A crop-spraying drone is filled through a screw-capped neck on top of its tank. 3,000 necks a year are needed.

Heights are from the face that the cap seals on.
- Tank: HDPE, 3 mm thick, with a flat round pad 123 mm across, rounded off beyond that, and an 89 mm hole. The pad may lie up to 35 mm below the sealing face.
- Cap: M112 × 3 thread, with a skirt that reaches 20 mm down. The last 4.5 mm before its seat is a plain 108.7 mm bore. Its flat gasket measures 100 × 109 mm and lies on that seat; it is 2 mm thick, and 1.6 mm when squeezed.
- Strainer basket: a rim 94 mm across and 2 mm thick, on a body 83.8 mm across at the top. It must hang in the neck, below the cap, and lift out.
- The joint to the tank must stay tight for years against crop chemicals, with a filling hose leaning on it.

The neck has to become one with an HDPE tank. Few adhesives hold on HDPE, so the neck is HDPE too and is spin-welded. A spigot of 88.9 mm centres it in the hole, and a foot 120 mm across rests on the pad.

It stands 28 mm high, which leaves 5 mm between the cap's skirt and the foot. The wall is about 4 mm at the thread's crests and a little over 2 mm at its roots.

Inside, the floor of the neck forms a ledge 25 mm down, from 103 mm across in to 85 mm. The basket's 94 mm rim rests on it and its body passes through.

The top 3 mm is plain, 108.1 mm across, so that it enters the cap's unthreaded bore and the cap can reach its seat. The sealing rim, from 104 to 108 mm, lies wholly within the gasket.

The blank is injection moulded with a little stock, and the thread is cut on a lathe. At this volume that avoids a split or unscrewing mould.

The model, in CadQuery:

```python
"""Filler neck."""

import cadquery as cq

FILLER_D = 112
FILLER_PORT = 89


def nose(thread, pitch):
    """Diameter and length of a neck's plain end, which enters the cap beyond its thread."""
    return thread - 1.3 * pitch, pitch


def neck(thread, pitch, port, length, foot):
    """A threaded neck that is spin-welded into a port of the tank; its origin is its sealing face."""
    r, bore, (plain, lead) = thread / 2, port / 2 - 2.2, nose(thread, pitch)
    profile = [
        (r - 4, 0),
        (plain / 2, 0),
        (plain / 2, -lead),
        (r, -lead),
        (r, 3 - length),
        (r + foot, 3 - length),
        (r + foot, -length),
        (port / 2 - 0.05, -length),
        (port / 2 - 0.15, -length - 3),
        (bore, -length - 3),
        (bore + 0.1, 3 - length),
        (r - 4.3, 3.5 - length),
    ]
    return cq.Workplane("XZ").polyline(profile).close().revolve(360, (0, 0, 0), (0, 1, 0))


FILLER_NECK_L = 28
FILLER_PITCH = 3

result = neck(FILLER_D, FILLER_PITCH, FILLER_PORT, FILLER_NECK_L, 4)
```
